Needed: a guard along the front of a suction head, which lifts the head over an edge that its two side rollers miss.
- It also clamps a 1 mm rubber flap, 422 mm long, to the hood's front wall.
- Wall: nearly upright, lower end 9 mm above the floor. Five 2.2 mm tapping screws, 23 mm above the floor, at 0, ±92 and ±184 mm from the middle.
- The rollers' pins reach inward to 198.5 mm from the middle, in the space ahead of the wall.
- Loads: about 15 N lifts the head; in a jam the drives push with 200 N.
- It scrapes over tiles and metal strips, and gets damp dirt.
- 200 a year.

One strip of 2 mm stainless steel 304 does both jobs: the upright flange clamps the flap, and the ramp in front lifts the head. Paint would scrape off here, so the steel is left bare. It is cut by laser and bent once.

The ramp rises 20 degrees from the floor over 32 mm, and its tip is about 17 mm up. The bend forms a round heel whose lowest point is 8 mm above the floor. That is 1 mm below the hood's wall, so an edge slides on the heel and not on the plastic.

The length is 388 mm. It covers the outer screws and stays 4.5 mm clear of the rollers' pins.

A jam of 200 N at the tip acts 9 mm above the heel. Taken by only 60 mm of the length, that is 1,800 / 40 = 45 MPa, about a fifth of the yield strength.

The model, in CadQuery:

```python
"""Skid. Clamps the flap. Its ramp ends in front of the hood's wall in a round heel, and lifts the head over what the rollers miss.

It lies on its back: y is the height above the floor, z runs forward from the flap, and x = 0 is the middle of the head.
"""

import math
import cadquery as cq

SHEET_T = 2
HEAD_FRAME_LOW = 8
LIP_HOLE = 2.6
LIP_SCREWS = [(y, 15) for y in (-184, -92, 0, 92, 184)]
FLAP_Z = (1.5, 28)
FLAP_SCREWS = [(y, 23) for y, _ in LIP_SCREWS]
SKID_HALF, SKID_L, SKID_ANGLE = 194, 32, 20

rise, r = math.radians(SKID_ANGLE), 2 * SHEET_T
half_bend = math.tan(math.pi / 4 - rise / 2)
heel = HEAD_FRAME_LOW + r - r / half_bend
inner = heel + SHEET_T / half_bend
tip = (heel + SKID_L * math.sin(rise), SKID_L * math.cos(rise))

skid = (
    cq.Workplane("YZ")
    .polyline([
        tip,
        (heel, 0),
        (FLAP_Z[1], 0),
        (FLAP_Z[1], SHEET_T),
        (inner, SHEET_T),
        (tip[0] + SHEET_T * math.cos(rise), tip[1] - SHEET_T * math.sin(rise)),
    ])
    .close()
    .extrude(SKID_HALF, both=True)
)

# The bend: round heel outside, sheet thickness inside
skid = skid.edges(cq.selectors.NearestToPointSelector((0, heel, 0))).fillet(r)
skid = skid.edges(cq.selectors.NearestToPointSelector((0, inner, SHEET_T))).fillet(r - SHEET_T)

# Flap screws
skid = skid.cut(
    cq.Workplane("XY").pushPoints(FLAP_SCREWS).circle(LIP_HOLE / 2).extrude(SHEET_T)
)

result = skid
```
